- Visible air inlet on the front of a fan-cooled battery module. It also keeps fingers (12 mm test finger) out of the module.
- It lies in a recess of a plastic bezel: 96.4 mm wide, 59.8 mm high, 0.4 mm deep, corners rounded 0.5 mm. The plate's face should stand 0.4 mm proud of the bezel.
- Datum: the recess's centre. An 11 mm switch disc turns there, by coin, through 90°.
- Behind the plate the bezel is open over 90 x 48.6 mm, except for a 39 mm hub round the switch and a 6 mm upright bar.
- The fan draws an estimated 21 m³/h.
- Server room, 0 to 40 °C; handled whenever a module is exchanged.
- 8,000 a year.

Airflow wants open area, and the finger sets the size of one hole. Triangles with 5.8 mm sides let through nothing thicker than about 3.4 mm. Set alternately point up and point down, they pack closely: 17 columns by 8 rows, with webs of about 1.7 mm in every direction. Each hole opens 13.8 mm² of its 5.2 x 6.1 mm cell, so the field is 44 % open away from the disc.

The field measures about 88 x 47 mm and so stays within the outline of the bezel's opening. But the hub and the bar behind it shut 24 holes wholly and some others in part. Of the holes' 1,770 mm², about 1,350 mm² takes in air, which passes at some 4.3 m/s at 21 m³/h.

Eight triangles are left out round the disc. Six would run into its 11.4 mm hole, and the other two would leave only 1.2 mm of metal.

The plate is 0.8 mm aluminium 5052: 0.4 mm lies in the recess and 0.4 mm stands proud. It is 96.2 x 59.6 mm, which leaves 0.1 mm all round. At 8,000 a year a piercing and blanking die pays. Tumbling then takes the burrs off 128 holes.

The part in FreeCAD (millimetres):

```python
"""Vent plate."""

import math
import FreeCAD as App
import Part
from FreeCAD import Vector

MODULE_H = 62.4
BEZEL_W = 211.5
BEZEL_RIM = 1.4
PLATE_T = 0.8
PLATE_H = MODULE_H - 2 * BEZEL_RIM
PLATE_CORNER_R = 0.5
VENT_X = 162
VENT_PLATE_W = 2 * (BEZEL_W - BEZEL_RIM - VENT_X)
TRIANGLE_SIDE, TRIANGLE_R = 5.8, 0.6
TRIANGLE_PITCH, TRIANGLE_COUNT = (5.2, 6.1), (17, 8)
DISC_D = 11


def triangle_places():
    """Middle and turn of each vent hole. Eight are left out round the switch."""
    columns, rows = TRIANGLE_COUNT
    height = TRIANGLE_SIDE * math.sin(math.radians(60))
    sag = (height - TRIANGLE_R) / 2 - height / 3  # from the row's centre line to a triangle's middle
    places = []
    for row in range(rows):
        for column in range(columns):
            across, up = column - (columns - 1) / 2, (rows - 1) / 2 - row
            way = -1 if (row + column) % 2 else 1
            if abs(across) + abs(up) > 2:
                middle = Vector(across * TRIANGLE_PITCH[0], up * TRIANGLE_PITCH[1] - way * sag, 0)
                places.append(App.Placement(middle, App.Rotation(Vector(0, 0, 1), 90 * way)))
    return places


def round_corners(prism, radius):
    """Fillet the upright edges of a prism."""
    return prism.makeFillet(radius, [e for e in prism.Edges if e.BoundBox.ZLength > PLATE_T / 2])


corner_r = TRIANGLE_SIDE / math.sqrt(3)
corners = [
    Vector(corner_r * math.cos(math.radians(a)), corner_r * math.sin(math.radians(a)), 0)
    for a in (0, 120, 240)
]
triangle = Part.Face(Part.makePolygon(corners + corners[:1]))
punch = round_corners(triangle.extrude(Vector(0, 0, PLATE_T)), TRIANGLE_R)

plate = Part.makeBox(VENT_PLATE_W, PLATE_H, PLATE_T, Vector(-VENT_PLATE_W / 2, -PLATE_H / 2, 0))
plate = round_corners(plate, PLATE_CORNER_R)
plate = plate.cut(Part.makeCylinder(DISC_D / 2 + 0.2, PLATE_T))
plate = plate.cut([punch.transformed(place.toMatrix()) for place in triangle_places()])

result = plate
Part.show(result)
```
